A kettle's handle, two parallel 7 mm rods 22 mm apart, needs a bright base that joins it to the belly. The belly is an enamelled sphere of 95 mm radius that must not be touched. On it stands a welded saddle, 24 mm up the wall by 34 mm across, with a top 11 mm above the belly that is flat over 18 mm up the wall and 14 mm wide at most. An M5 screw with a 10 mm washer clamps the base to the saddle midway between the rods, which stand square to the saddle's top, side by side across the wall. They bring 43 N and 4.1 N·m in the plane up the wall. The piece is in view, wiped daily, and made 30,000 times a year.

The base has to hide the saddle, fit round it and carry the rods. I draw it as a shallow box from 1.5 mm stainless 304, polished, which needs no coating and welds to stainless rods.

Outside it is 28 by 38 mm, so its inside leaves 0.5 mm a side round the saddle and keys on it. The underside of its top bears on the saddle, 11 mm above the belly.

The rim flares out into a 3 mm flange that follows the belly at a gap of 0.5 mm. All the screw's clamping force then goes into the saddle and none into the belly's enamel.

Two 7.1 mm holes take the rods, which are welded from inside, out of sight and beside the saddle's narrow top. The screw hole is 5.5 mm. The top edge has a 4.5 mm radius and the plan corners 13.5 mm, for drawing and for wiping. All holes are pierced after drawing.

CAD program (FreeCAD, mm):

```python
"""Mount cover. The origin is the belly's centre: z runs out along the screw, x down the wall."""

import FreeCAD as App
import Part
from FreeCAD import Vector

belly_r = 95
cover_t, cover_size, cover_corner, cover_h = 1.5, (28, 38), 13.5, 12.5
cover_edge, cover_flare, cover_flange = 4.5, 2.5, 3
cover_gap = 0.5  # its rim stays off the enamel, so that the screw clamps it on the saddle alone
cover_z = belly_r + cover_h
screw_hole_d = 5.5
rod_gap = 22
rod_hole_d = 7.1


def ball(r):
    # the sphere's own seam and poles stay clear of the boss
    return Part.makeSphere(r).rotated(Vector(0, 0, 0), Vector(0, 1, 0), 90)


def rounded_block(width, depth, corner, height):
    block = Part.makeBox(width, depth, height, Vector(-width / 2, -depth / 2, 0))
    uprights = [edge for edge in block.Edges if edge.BoundBox.ZLength > height / 2]
    return block.makeFillet(corner, uprights)


def edges_between(shape, low, high):
    """The edges whose ends all lie between two heights."""
    return [edge for edge in shape.Edges if all(low < vertex.Z < high for vertex in edge.Vertexes)]


def hat(size, corner, top, edge, brim_r, flare, inset):
    """A rounded boss that flares out on to a ball: the outside of a pressing, or so far in."""
    r = brim_r - inset
    boss = rounded_block(size[0] - 2 * inset, size[1] - 2 * inset, corner - inset, top - inset)
    boss = boss.makeFillet(edge - inset, edges_between(boss, top - inset - 0.01, top - inset + 0.01))
    form = boss.fuse(ball(r))
    # the seam of boss and ball lies just below the crown of the ball
    seam = edges_between(form, r - 3, r)
    return form.makeFillet(flare + inset, seam)


def cover_form(inset=0):
    return hat(cover_size, cover_corner, cover_z, cover_edge, belly_r + cover_gap + cover_t, cover_flare, inset)


def hole(d, y):
    return Part.makeCylinder(d / 2, 2 * cover_h, Vector(0, y, belly_r))


cover = (
    cover_form()
    .cut(cover_form(cover_t))
    .common(
        rounded_block(*(size + 2 * cover_flange for size in cover_size), cover_corner + cover_flange, cover_z)
    )
    .cut(hole(screw_hole_d, 0))
    .cut(hole(rod_hole_d, -rod_gap / 2))
    .cut(hole(rod_hole_d, rod_gap / 2))
    .removeSplitter()
)

result = cover
Part.show(result)
```
